Handles and pedals of an arm trainer push onto this part and turn on it. z = 0 is the crank disc's outer face, z points outward.

- It is fixed in an aluminium arm, 10 mm thick, whose outer face is at z = -3 and which has an M8 × 1 thread. The disc's cover, between z = -3 and 0, has a 15.5 mm hole.
- Handles and pedals run on 10 mm bushes.
- A handle locks by a sliding plate, 4.5 mm thick, at z = 15.5; a pedal by one 3 mm thick at z = 58. Each plate's edge comes to 4 mm from the axis and is rounded by 0.8 mm on both sides.
- A handle must not lock before it is fully home, nor come off when pulled.
- The pedal is blind at z = 68.2.
- Hand load: 79 N sideways at z = 83.5, turning round the pin.
- Touched by bare hands when no handle is fitted.
- 3,000 a year.

At the inner locking groove the moment is 79 × 69.6 mm = 5.5 N·m, and on 7.6 mm of steel that is 128 MPa, reversing every turn. So the pin is 42CrMo4, hardened and tempered to 34 HRC, with 1 mm radii at the grooves' roots. The 7.6 mm still clears the plates' edges by 0.2 mm.

The inner groove is 5.2 mm wide and the outer 3.4 mm, so a handle's 4.5 mm plate slides over the outer one and drops in only when it is home. Steep flanks keep a pull from lifting the plate. Sharp outer edges on the grooves would be bad for bare hands and for the bushes' lining. They are broken by 0.1 mm, and no more, since only the outermost 0.18 mm of each flank is upright; the 0.08 mm that is left still meets the plate's flat side.

It is turned from hexagon bar. A 3 mm collar keeps the hexagon, 14 mm across flats, for a spanner, and seats on the arm. Loose, the thread's 6.6 mm relief would see 248 MPa at its inner end, so the pin is tightened to 12 N·m with thread lock, before the disc's cover hides the hexagon. The running length is ground to 9.96 mm for the bushes. The steel is bare, so it has to be wiped with oil against sweat. It ends at 68 mm with a 2 mm radius, which helps the handle on.

The model, in OpenSCAD:

```openscad
// Crank pin.

$fn = 96;

LID_T = 3;
PIN_D = 10;
PIN_L = 68;
GROOVES = [15.5, 58];
GROOVE_D = 7.6;
GROOVE_R = 1;
GROOVE_WIDTHS = [5.2, 3.4];  // the outer groove takes only a pedal's thin slider; a handle's rides over it and locks only when it is home
ARM_T = 10;
PIN_THREAD = 8;

PIN_HEX = 14;
GROOVE_BREAK = 0.1;  // for hands and bushes; more would take the upright part of the flanks
FLANGE_D = 15.2;
RELIEF_D = 6.6;
THREAD_CHAMFER = 0.7;
TIP_R = 2;
rim = PIN_D - 0.04;

module hexagon(af) {
    circle(r = af / sqrt(3), $fn = 6);
}

// Half section of the pin, as (radius, z).
module crank_pin() {
    bottom = -LID_T - ARM_T;
    polygon(concat(
        [
            [0, bottom],
            [PIN_THREAD / 2 - THREAD_CHAMFER, bottom],
            [PIN_THREAD / 2, bottom + THREAD_CHAMFER],
            // thread relief
            [PIN_THREAD / 2, -LID_T - 2],
            [RELIEF_D / 2, -LID_T - 2],
            [RELIEF_D / 2, -LID_T],
            [FLANGE_D / 2, -LID_T],
            [FLANGE_D / 2, 0],
            [rim / 2, 0]
        ],
        [for (a = [0 : 3.75 : 90])
            [rim / 2 - TIP_R + TIP_R * cos(a), PIN_L - TIP_R + TIP_R * sin(a)]],
        [[0, PIN_L]]
    ));
}

// Half section of a groove, centred on z = 0 and open to the outside.
module groove(width) {
    half = width / 2 + GROOVE_BREAK;

    offset(r = GROOVE_R) offset(delta = -GROOVE_R)
        translate([GROOVE_D / 2, -width / 2])
            square([PIN_D, width]);

    // breaks the outer edges at 45 degrees
    polygon([
        [(rim - 1) / 2, -half + 0.5],
        [(rim + 1) / 2, -half - 0.5],
        [(rim + 1) / 2, half + 0.5],
        [(rim - 1) / 2, half - 0.5]
    ]);
}

intersection() {
    rotate_extrude()
        difference() {
            crank_pin();
            for (i = [0 : len(GROOVES) - 1])  // steep flanks, so that a pull can't lift the latch
                translate([0, GROOVES[i]])
                    groove(GROOVE_WIDTHS[i]);
        }
    translate([0, 0, -20])
        linear_extrude(PIN_L + 21)
            hexagon(PIN_HEX);
}
```
